A washing head has rows of drilled channels that open on its end faces. Flat covers close them, and each row must be sealed on its own. Users take the covers off every few days.

- Groove: a closed track with two straight runs 99 mm long, 8.4 mm apart between centrelines, joined by half circles. It is 2.6 mm wide and 1.5 mm deep, square in section. Datum: groove floor.
- The cover comes down until it rests hard on the face round the groove.
- Seal from -0.6 to 0.8 bar. The cover bows and may stand off up to 0.15 mm midway.
- The part must stay in its groove when the face is upright and uncovered, without glue.
- Salt buffer, detergent, ethanol; ultrasonic bath at 50 C.
- Closing force comes from two hand screws, so keep it low.
- Four per machine, 2,000 a year.

Hand screws have to close a long seal, so the rubber must be soft: silicone of 40 Shore A, which also stands the bath and the liquids.

I mould it as a closed ring in the track's own shape. A cut and joined cord would put a joint in the sealing line.

The section is a 2 mm round. In a groove 1.5 mm deep it is squeezed by 25%, and where the cover stands off 0.15 mm it still has 17%. It fills 3.14 / 3.9 = 81% of the groove, so the rubber has somewhere to go before the faces meet.

A round cord would drop out of a 2.6 mm groove. Twelve small nibs across the straight runs, 0.9 mm thick and 2.9 mm long, are 0.3 mm wider than the groove and wedge the ring in place. They are thin enough to add little to the closing force.

The part in FreeCAD (millimetres):

```python
"""Seal. The origin lies in the middle of the ring, at the cord's mid-height: 1 mm above the groove floor until the cover squeezes it."""

import FreeCAD as App
import Part
from FreeCAD import Vector

UP = Vector(0, 0, 1)
BOTH = (-1, 1)
PITCH = 9
COLUMNS = [(i - 5.5) * PITCH for i in range(12)]
SEAL_R, SEAL_CORD, SEAL_GROOVE = 4.2, 2, (2.6, 1.5)  # soft cord, 40 Shore A
NIB_D, NIB_L, NIB_PITCH = 0.9, SEAL_GROOVE[0] + 0.3, 18  # nibs wedge the seals in their grooves
ROW_L = COLUMNS[-1] - COLUMNS[0]

# one straight run and the bend that follows it, then the same turned half round
run = Part.makeCylinder(SEAL_CORD / 2, ROW_L, Vector(-ROW_L / 2, -SEAL_R, 0), Vector(1, 0, 0))
circle = Part.makeCircle(SEAL_CORD / 2, Vector(ROW_L / 2, -SEAL_R, 0), Vector(1, 0, 0))
bend = Part.Face(Part.Wire(circle)).revolve(Vector(ROW_L / 2, 0, 0), UP, 180)
cord = [run, bend]
cord += [p.rotated(Vector(0, 0, 0), UP, 180) for p in cord]

nibs = [
    Part.makeCylinder(
        NIB_D / 2, NIB_L, Vector((i - 2.5) * NIB_PITCH, s * SEAL_R - NIB_L / 2, 0), Vector(0, 1, 0)
    )
    for i in range(6)
    for s in BOTH
]

seal = cord[0].multiFuse(cord[1:] + nibs).removeSplitter()

result = seal
Part.show(result)
```
